Inside a rack power strip, something must keep a loose earth lead and the steel cover away from bare 230 V strips. Depths run back from the inner face of the case front; x is along the bar from its middle.

The live tips end 29.7 mm deep. Closed nut ends on the cover stand at 31.8 mm. The outlet modules are up to 34.9 mm wide. Screw collars in the cover's sides, about 33 mm deep, leave 36.4 mm between them. Accessory screws may come in from the sides at x = ±287, 27 mm deep. The cover's ends are at x = ±302.3, each with a 4.2 mm collar in its middle, 33 mm deep, that reaches in to ±301.2.

The earth lead, 3.6 mm thick, is already fixed at the front when this part goes in. It crosses to the cover near x = -243. Up to 45 °C; 20,000 a year.

Film is enough, since the part carries no load. I use 0.4 mm V0 polycarbonate, cut on a steel-rule die and folded hot into a U that opens to the front.

The U is 31.3 mm tall, so it is trapped between the case front and the nut ends with 0.5 mm of play and needs no fastener. Its back then lies more than 1 mm behind the live tips. At 35.9 mm wide outside, it has 35.1 mm inside for the modules and passes between the collars.

The back is 602.5 mm long, but the side walls only 566 mm, so they end before the accessory screws. A slot 12 mm wide runs 66 mm in from one end. Being open, it slides round the fitted earth lead, and it also clears the collar at that end. The back sits 0.55 mm off centre, to stay short of the other end's collar.

The part in CadQuery (millimetres):

```python
"""Liner. Insulating film round the wiring, trapped between the chassis and the closed ends of the cover's nuts.

The outer face of its back is z = 0, and z points to the case front; x = 0 is its own middle, which sits at x = -0.55 in the bar.
"""

import cadquery as cq

DEPTH = 44
SHEET = 1.2
BLIND_H = 9.8
LINER_L, LINER_W, LINER_T, LINER_R = 602.5, 35.9, 0.4, 0.8
LINER_WALL_L, LINER_PLAY = 566, 0.5  # its walls end before the side threads
LINER_H = DEPTH - 2 * SHEET - BLIND_H - LINER_PLAY
LINER_SLOT_L, LINER_SLOT_W = 66, 12
UP = (True, True, False)


def channel(length, width, height, thickness, radius):
    """Folded U that stands on the XY plane and runs along x."""
    inside = (
        cq.Workplane("XY", origin=(0, 0, thickness))
        .box(length, width - 2 * thickness, height, centered=UP)
        .edges("|X and <Z")
        .fillet(radius)
    )
    return (
        cq.Workplane("XY")
        .box(length, width, height, centered=UP)
        .edges("|X and <Z")
        .fillet(radius + thickness)
        .cut(inside)
    )


floor = cq.Workplane("XY").box(LINER_L, LINER_W - 2 * (LINER_R + LINER_T), LINER_T, centered=UP)
slot = (
    cq.Workplane("XY")
    .center(-LINER_L / 2, 0)  # open at the end, to pass round the cover's earth lead
    .slot2D(2 * LINER_SLOT_L, LINER_SLOT_W)
    .extrude(LINER_T)
)

result = channel(LINER_WALL_L, LINER_W, LINER_H, LINER_T, LINER_R).union(floor).cut(slot)
```
